Each arm of a small quadcopter is a channel open at the bottom, with a motor pod at its end. This part closes it, and the craft lands on it. A craft has four, so 400,000 a year.

Datum: the motor's axis, z up from the ground.
- The arm's rim is at z = 6. The pod is a 14 mm square with 2.9 mm cut off each corner, and the arm is 8.4 mm wide, with 1 mm walls, and runs 38 mm inboard. A blend joins them, 7.8 mm wide at 9.4 mm inboard and 11.4 mm wide at 5.2 mm.
- Bosses for 1.4 x 5 mm screws are 11.5 mm inboard at ±4.2 mm to the sides, and 8.2 mm outboard.
- The motor's can, 10 mm across, ends at z = 2.3. It must not drop out. Two leads leave the middle of its end and run inboard.
- Cooling air comes down past the can and must get out.
- A light strip, 13 x 5 x 0.8 mm, lies 24 mm inboard, held down from above at z = 5.4. Its lamp, 22.2 mm inboard, shines down.

The cover is the craft's foot, so I choose PP, which is light and takes knocks. It is a plain two-plate moulding with 0.9 mm walls.

Under the pod it narrows to a foot 11 mm across, on the ground. Four pads inside end at z = 2.2, 0.1 mm under the can's rim. They stop the motor from dropping and leave its middle free for the leads, which run out between them.

Two slots in the foot let the air out, and a third gives the leads room to turn up into the arm. Along the arm the floor is higher, at z = 2.3.

Ledges at z = 4.6 carry the ends of the light strip, and their outer edges rise into the arm and place the cover. Above the rim, at z = 6, these edges stand 0.2 mm clear of the arm's walls. Below it they are joined to the cover's side walls: the same clearance there would leave a slit 0.2 mm wide and 1.4 mm deep beside each edge, and the mould steel that forms it would be too thin to last. A window of 3.4 x 2.6 mm lets the lamp shine through. The screw heads sit under lugs, open to the side, with their seats at z = 4, so each screw enters the arm by 3 mm.

The model, in CadQuery:

```python
"""Arm cover. Closes the arm from below and stands under the motor. Its origin is on the rotor's axis."""

import math
import cadquery as cq

SIDES = (1, -1)
WALL = 0.9
DRAFT = 0.6
CLEAR_D = 1.6
HEAD_ROOM_D = 2.9
ROTOR_X = 52
RIM = 6
FRAME_WALL = 1.0
RAIL_IN = 13.8
ARM_HALF = 4.2
ARM_TOP_HALF = 3.9
ARM_ROOM_HALF = ARM_HALF - FRAME_WALL
FLARE_XS, FLARE_HALF = (-9.4, -5.2), 5.7  # from the rotor's axis
ARM_BOSS_X, ARM_BOSS_D, LUG_X = 40.5, 3.9, 60.2
COVER_SCREWS = ((ARM_BOSS_X - ROTOR_X, ARM_HALF), (ARM_BOSS_X - ROTOR_X, -ARM_HALF), (LUG_X - ROTOR_X, 0))
POD_AF = 14
POD_FLAT = 8.2
COVER_LOW, COVER_FOOT_R, COVER_SCREW_SEAT = 2.3, 5.5, 4
LEAD_SLOT_XS, LEAD_SLOT_W = (-9, -4.2), 2.8  # from the rotor's axis
OUTLET_YS, OUTLET_L, MOTOR_SEAT_R = (1.5, 4), 4, 4.1
STRIP_X = 28
STRIP_L = 13
STRIP_Z = 4.6
STRIP_LED_X = 1.8
MOTOR_Z = 2.3
MOTOR_PLAY = 0.1


def about(middle, width):
    return middle - width / 2, middle + width / 2


def mirrored(span, way):
    return tuple(way * value for value in span)


def rib(xs, ys, z0, z1, draft=DRAFT, radius=0):
    """A rib or pocket with its root or mouth at z0."""
    plan = cq.Sketch().rect(abs(xs[1] - xs[0]), abs(ys[1] - ys[0]))
    if radius:
        plan = plan.vertices().fillet(radius)
    middle = (sum(xs) / 2, sum(ys) / 2, z0)
    return cq.Workplane("XY", origin=middle).placeSketch(plan).extrude(z1 - z0, taper=draft)


def post(x, y, d, z0, z1, draft=DRAFT):
    """A boss or bore from z0 to z1, where it is d across."""
    height = abs(z1 - z0)
    root = d / 2 + height * math.tan(math.radians(draft))
    cone = cq.Solid.makeCone(root, d / 2, height, cq.Vector(x, y, z0), cq.Vector(0, 0, z1 - z0))
    return cq.Workplane(obj=cone)


def bore(x, y, d, z0, z1, lead=0.25):
    """A cored hole with a lead-in at z0."""
    hole = cq.Workplane("XY", origin=(x, y, z0)).circle(d / 2).extrude(z1 - z0)
    return hole.union(post(x, y, d, z0, z0 + math.copysign(lead, z1 - z0), 45))


def octagon(across, z0, z1):
    plan = cq.Sketch().rect(across, across).vertices().chamfer(across * (1 - POD_FLAT / POD_AF) / 2)
    return cq.Workplane("XY", origin=(0, 0, z0)).placeSketch(plan).extrude(z1 - z0, taper=DRAFT)


def pod(inset=0):
    """The pod with the blend where its arm flares into it."""
    (x0, x1), y0, y1 = FLARE_XS, ARM_TOP_HALF - inset, FLARE_HALF - inset
    flare = (
        cq.Workplane("XY", origin=(0, 0, RIM))
        .polyline([(x0, y0), (x1, y1), (x1, -y1), (x0, -y0)])
        .close()
        .extrude(-RIM, taper=DRAFT)
    )
    return octagon(POD_AF - 2 * inset, RIM, 0).union(flare)


def cover_room():
    """The cover's inside. Four pads stand under the rim of the motor's can and leave its end cap and leads free."""
    room = (
        octagon(POD_AF - 2 * WALL - 0.05, RIM, WALL)
        .intersect(post(0, 0, 2 * (COVER_FOOT_R - WALL * math.tan(math.radians(30))), RIM, WALL, 30))
        .union(rib((inboard + WALL, 0), about(0, 2 * ARM_ROOM_HALF), RIM, floor))
    )
    for x, y in COVER_SCREWS:
        room = room.cut(post(x, y, ARM_BOSS_D + 0.6, 0, RIM))
    pads = (
        cq.Workplane("XY")
        .polarArray(MOTOR_SEAT_R + 1.5, 45, 360, 4)
        .rect(3, 1.2)
        .extrude(MOTOR_Z - MOTOR_PLAY)
    )
    return room.cut(pads)


inboard, floor, strip = RAIL_IN + 0.1 - ROTOR_X, COVER_LOW + WALL, STRIP_X - ROTOR_X
cover = (
    pod(0.025)
    .intersect(post(0, 0, 2 * COVER_FOOT_R, RIM, 0, 30))
    .union(rib((inboard, 0), about(0, 2 * ARM_HALF - 0.06), RIM, COVER_LOW))
)
for x, y in COVER_SCREWS:
    cover = cover.union(post(x, y, ARM_BOSS_D - 0.1, RIM, COVER_SCREW_SEAT))
cover = cover.cut(cover_room())

for end in SIDES:  # ledges for the light strip; their ends rise into the arm as pilots
    face = strip + end * (STRIP_L / 2 + 0.25)
    for side in SIDES:
        cover = (
            cover
            .union(rib((face - end * 1.2, face + end * 1.1), (side * 1.7, side * (ARM_ROOM_HALF + 0.3)), floor, STRIP_Z, 0))
            .union(rib((face, face + end * 1.1), (side * 1.7, side * (ARM_ROOM_HALF - 0.2)), STRIP_Z, RIM + 1, 1))
            # joins the pilot to the wall, so that no thin slit is left
            .union(rib((face, face + end * 1.1), (side * (ARM_ROOM_HALF - 0.5), side * (ARM_ROOM_HALF + 0.3)), STRIP_Z, RIM, 1))
        )
cover = cover.cut(rib(about(strip + STRIP_LED_X, 3.4), about(0, 2.6), COVER_LOW, floor, 5, 0.8))

# The rotor's wash enters the pod from above, passes the can and leaves by the foot; the leads turn up in the third slot
for side in SIDES:
    cover = cover.cut(rib(about(0, OUTLET_L), mirrored(OUTLET_YS, side), 0, WALL, 5, 0.8))
cover = cover.cut(rib(LEAD_SLOT_XS, about(0, LEAD_SLOT_W), 0, floor, 2, 0.6))
for x, y in COVER_SCREWS:
    cover = cover.cut(post(x, y, HEAD_ROOM_D, 0, COVER_SCREW_SEAT))
    cover = cover.cut(bore(x, y, CLEAR_D, COVER_SCREW_SEAT, RIM, 0.15))

result = cover
```
